- The thumb's grip on top of a transmitter's control stick; each transmitter has two, so 10,000 a year.
- Datum: the stick's 3 mm shoulder, z outward along the stick.
- The stick has an M2.5 × 0.45 thread from z 0.9 to 7, with a 1.9 mm relief below it.
- A thumb pushes sideways with up to 30 N and must not slip off, even when damp. Some pilots rest a thumb on the end; others pinch the sides.
- The stick's pivot lies 21 mm below the datum. Thumb force is reckoned at most 31.5 mm from the pivot, so the grip may reach z 10.5.
- It must come off by hand for replacement.

Two ways of holding the stick call for grip on both the end and the sides. The tip is turned from 6061-T6 bar, 6.5 mm across and 10.5 mm long, which uses the full height allowed.

The M2.5 thread runs through it, so the tip screws down until it seats on the stick's shoulder. The stick's thread ends at z 7, below the crown.

The crown is dished to 4.6 mm across, and ten V notches 0.5 mm deep leave teeth round its rim for a resting thumb. For pinching, the side is knurled, and two grooves 0.8 mm wide run round it at z 3 and 5.5. They are 5.6 mm across at the bottom, which leaves 1.55 mm of wall outside the thread.

The lower edge has a 0.8 mm chamfer and the upper one 0.3 mm. All but the notches is done on the lathe; these are milled afterwards.

CAD program (FreeCAD, mm):

```python
"""Stick tip. Knurled, with two rings and a dished, toothed crown; M2.5 through. The knurl is not drawn: the side is plain here."""

import FreeCAD as App
import Part
from FreeCAD import Vector

TIP_D, TIP_L, TIP_DISH_D = 6.5, 10.5, 4.6
TIP_TEETH, TIP_NOTCH = 10, 0.5
TIP_RINGS, TIP_RING_W, TIP_RING_D = (3, 5.5), 0.8, 5.6


def turned(profile):
    """A profile of (radius, z), revolved about z."""
    points = [Vector(x, 0, z) for x, z in profile]
    face = Part.Face(Part.makePolygon(points + points[:1]))
    return face.revolve(Vector(0, 0, 0), Vector(0, 0, 1), 360)


r = TIP_D / 2
tip = turned([(1.25, 0), (r - 0.8, 0), (r, 0.8), (r, TIP_L - 0.3), (r - 0.3, TIP_L), (TIP_DISH_D / 2, TIP_L), (1.25, TIP_L - TIP_DISH_D / 2 + 1.25)])
for z in TIP_RINGS:
    tip = tip.cut(turned([(TIP_RING_D / 2, z), (r, z), (r, z + TIP_RING_W), (TIP_RING_D / 2, z + TIP_RING_W)]))

vee = Part.makePolygon([
    Vector(1.5, 0, TIP_L - TIP_NOTCH),
    Vector(1.5, TIP_NOTCH + 0.1, TIP_L + 0.1),
    Vector(1.5, -TIP_NOTCH - 0.1, TIP_L + 0.1),
    Vector(1.5, 0, TIP_L - TIP_NOTCH),
])
notch = Part.Face(vee).extrude(Vector(r, 0, 0))
for i in range(TIP_TEETH):
    tip = tip.cut(notch.rotated(Vector(0, 0, 0), Vector(0, 0, 1), i * 360 / TIP_TEETH))

result = tip.removeSplitter()
Part.show(result)
```
